An oven's heated chamber stands on a cross beam, whose ends rest on the tops of two thin cabinet sides. This part props one side under the beam's end.

- The side is painted sheet steel, 0.91 mm thick. Its top and bottom edges are folded inward by 22 mm, with 676.2 mm between the folds' inner faces and an inside bend radius of 0.91 mm.
- The beam is 40 mm wide and bears on the upper fold through a 0.91 mm sheet lip, centred over this part.
- Load: 520 N straight down, steady.
- It stays within the 22 mm depth of the folds, so that the bay beside it remains free.
- Indoor air, near room temperature.
- It becomes a permanent part of the painted cabinet.
- 300 a year.

The job is a short column against a thin wall, so a shallow channel suits it. I cut and bend it from 1.21 mm DC01, which welds to the side and takes the same powder coat.

The back is 40 mm wide, to match the beam, and lies flat on the side. The legs stand 20 mm inward, inside the 22 mm folds. The length is 675.7 mm, which leaves 0.5 mm in all for entry before welding. The legs' ends must then be welded to both folds, or the upper fold could sag by up to 0.5 mm before the legs took the load.

The back stops 2 mm short of the legs at each end. Without that, its corners would foul the side's bends. The legs alone therefore carry load at the ends: about 2 x 15.6 x 1.21 = 38 mm², or 14 MPa at 520 N. Over its length the channel would buckle only at about 17 kN, so thicker sheet would gain nothing. The free corners of the legs are chamfered 2 mm.

The model, in OpenSCAD:

```openscad
// Side stiffener. Stands in a side panel under the rear beam.

$fn = 96;

GA20 = 0.91;
GA18 = 1.21;
SEAM = 0.5;
SNIPE = 2;  // keeps the back clear of the side's bends; also the chamfer on the legs' free corners

POST_Z0 = 69;
POST_Z1 = 747;
BEAM_W = 40;
STIFFENER_D = 20;

w = BEAM_W;
room = POST_Z1 - POST_Z0 - 2 * GA20;
depth = STIFFENER_D;
t = GA18;
short = SNIPE;
eps = 0.01;

// A block under y = 0 with its two top corners rounded.
module arch(w, depth, r) {
    hull() {
        for (x = [-1, 1])
            translate([x * (w / 2 - r), -r])
                circle(r);
        translate([-w / 2, -depth])
            square([w, depth - r]);
    }
}

// The folded sheet, seen along the channel.
module section(w, depth, t) {
    difference() {
        arch(w, depth, 2 * t);
        translate([0, -t])
            arch(w - 2 * t, depth, t);
    }
}

// The channel's outline from the side: back and bends stop short, the legs' low corners are chamfered.
module side_view(length, depth, t, short, snipe) {
    end = length / 2;
    polygon([
        [-end + snipe, -depth],
        [end - snipe, -depth],
        [end, -depth + snipe],
        [end, -2 * t],
        [end - short, -2 * t],
        [end - short, eps],
        [-end + short, eps],
        [-end + short, -2 * t],
        [-end, -2 * t],
        [-end, -depth + snipe]
    ]);
}

// A channel along y, its back on z = 0 and its legs down. The back may stop short of their ends.
module channel(w, length, depth, t, short = 0, snipe = 0) {
    intersection() {
        rotate([90, 0, 0])
            linear_extrude(length + 2 * eps, center = true)
                section(w, depth, t);
        rotate([90, 0, 90])
            linear_extrude(w + 2 * eps, center = true)
                side_view(length, depth, t, short, snipe);
    }
}

channel(w, room - SEAM, depth, t, short, SNIPE);
```
